Two cross walls, one ahead of a robot's drive wheels and one behind, tie its frame together. One piece should serve both, turned half round; 600 a year. Datum: centre line, wheel axle at y = 0, heights above the floor.

The wall faces the wheels at y = 84, between side legs 331 apart. It stands on a plate at 120, held by M6 from below at x ±30 and ±135, y 100. The suspension blocks end at height 272, with M6 from above at x ±64, y 70. Each of these screws brings 122 N upward and 64 N along y. A deck passes at 279.

Also to fit:
- grommets for 30 mm holes at x ±32.5, height 195, and x ±143, height 236
- tray tongues 20 x 1.5 at x ±100, their tops at 148, 208 and 258
- a scanner bracket, M4 at x ±25, height 250.

The wall has to hold the tops of the suspension blocks, which push up and also fore and aft. A flat wall would be soft fore and aft, so I fold a lip over the blocks and a foot onto the plate, in 2.5 mm S235.

The lip is 28.5 mm deep and works as a beam between the side legs: 64 x 101.5 / (2.5 x 28.5² / 6) = 19 MPa. The upward 122 N acts 14 mm from the wall. Over the 30 mm beside the screw that gives about 55 MPa.

The foot takes M6 clinch nuts, since its screws come from below. The holes in the lip are 7.5 mm, because a weldment strays. Tongue slots are 22 x 2.5, which leaves 1 mm of play in height and 2 mm across. Every hole pattern is cut in both walls, so one blank serves front and back. The ends are welded to the legs.

CAD program (build123d, mm):

```python
"""Bulkhead."""

import math
from functools import cache
from build123d import *

SKIRT = 120  # lower edge of the shell, top of the bottom plate
THIN = 1.5
FRAME_T = 2.5
CLINCH = {3: (4.2, 6.3, 1.5), 4: (5.4, 7.9, 2), 5: (6.4, 8.7, 2), 6: (8.7, 11, 4)}  # shank, body, height
WIDE = {3: 3.8, 6: 7.5}  # over weld studs and on weldments, which stray further
GROMMET_HOLE = 30
BAY_Y = 84
TUBE_Y = 100
TUBE_BOLTS = [(x, y) for y in (-TUBE_Y, TUBE_Y) for x in (-135, -30, 30, 135)]
ROD_X = 64
CARRIER_T = 30
BLOCK_Z = 257
BLOCK_T = 15
BLOCK_BOLT = 70
CLAMP_RISE = 16.5
FRAME_X = 168
BULKHEAD_TOP, BULKHEAD_FOOT, BULKHEAD_LIP = BLOCK_Z + BLOCK_T + FRAME_T, 114, 58
BULKHEAD_FACE = BAY_Y + FRAME_T
PORT_X, PORT_Z = ROD_X - CARRIER_T / 2 - CLAMP_RISE, 195  # ports in the bulkheads for the power leads
SIDE_PORT = (143, 236)  # and for the signal leads
BATTERY_TRAY, LOW_TRAY, HIGH_TRAY = TRAYS = 148, 208, 258
TONGUE_X = 100
TONGUE = (20, 14)
TONGUE_PLAY = (2, 1)
BRACKET_BOLT_X = 25
BRACKET_BOLT_Z = 250
X, Y, Z = Vector(1, 0, 0), Vector(0, 1, 0), Vector(0, 0, 1)


def on(point, way=Z, x=None):
    """A place at point whose z axis points along way."""
    way = Vector(way)
    return Plane(point, x or (Y if abs(way.X) > 0.99 else X - way * way.X), way).location


def folded(plane, line, t, r=None):
    """Section of a folded sheet: line is one face, drawn to sharp corners; the metal lies on its left."""
    r, corners = r or t, [Vector(*p) for p in line]
    ways = [(b - a).normalized() for a, b in zip(corners, corners[1:])]
    sides = []
    for off in (0, t):
        at, edges = corners[0] + Z.cross(ways[0]) * off, []
        for corner, a, b in zip(corners[1:], ways, ways[1:]):
            turn = math.atan2(a.cross(b).Z, a.dot(b))
            back = (r + t if turn > 0 else r) * math.tan(abs(turn) / 2)
            start, end = corner - a * back + Z.cross(a) * off, corner + b * back + Z.cross(b) * off
            if (start - at).length > 1e-6:
                edges.append(Edge.make_line(at, start))
            edges.append(Edge.make_tangent_arc(start, a, end))
            at = end
        end = corners[-1] + Z.cross(ways[-1]) * off
        if (end - at).length > 1e-6:
            edges.append(Edge.make_line(at, end))
        sides.append(edges)
    ends = [Edge.make_line(sides[0][k] @ s, sides[1][k] @ s) for k, s in ((0, 0), (-1, 1))]
    face = Face(Wire([*sides[0], *sides[1], *ends]))
    return plane * (face if face.normal_at().Z > 0 else -face)


def at_y(y):
    """The x-z plane at y; it extrudes toward -y."""
    return Plane.XZ.offset(-y)


def holes(d, points, way=Z, depth=14):
    """Round holes along way, reaching half of depth to each side of the points."""
    with Locations(*[on(p, way) for p in points]):
        Cylinder(d / 2, depth, mode=Mode.SUBTRACT)


@cache
def make_bulkhead():
    with BuildPart() as wall:
        extrude(folded(Plane.YZ, [(BULKHEAD_LIP, BULKHEAD_TOP - FRAME_T), (BAY_Y, BULKHEAD_TOP - FRAME_T), (BAY_Y, SKIRT), (BULKHEAD_FOOT, SKIRT)], FRAME_T),
                amount=FRAME_X - FRAME_T, both=True)
        holes(CLINCH[6][0], [(x, y, SKIRT) for x, y in TUBE_BOLTS if y > 0])
        holes(WIDE[6], [(k * ROD_X, BLOCK_BOLT, BULKHEAD_TOP) for k in (-1, 1)])
        holes(GROMMET_HOLE, [(k * x, BAY_Y, z) for k in (-1, 1) for x, z in ((PORT_X, PORT_Z), SIDE_PORT)], Y)
        with BuildSketch(at_y(BULKHEAD_FACE)):  # the trays' tongues lie in these slots
            with Locations(*[(k * TONGUE_X, z + (TONGUE_PLAY[1] - THIN) / 2) for k in (-1, 1) for z in TRAYS]):
                Rectangle(TONGUE[0] + TONGUE_PLAY[0], THIN + TONGUE_PLAY[1])
        extrude(amount=FRAME_T, mode=Mode.SUBTRACT)
        holes(CLINCH[4][0], [(k * BRACKET_BOLT_X, BAY_Y, BRACKET_BOLT_Z) for k in (-1, 1)], Y)
    return wall.part


result = make_bulkhead()
```
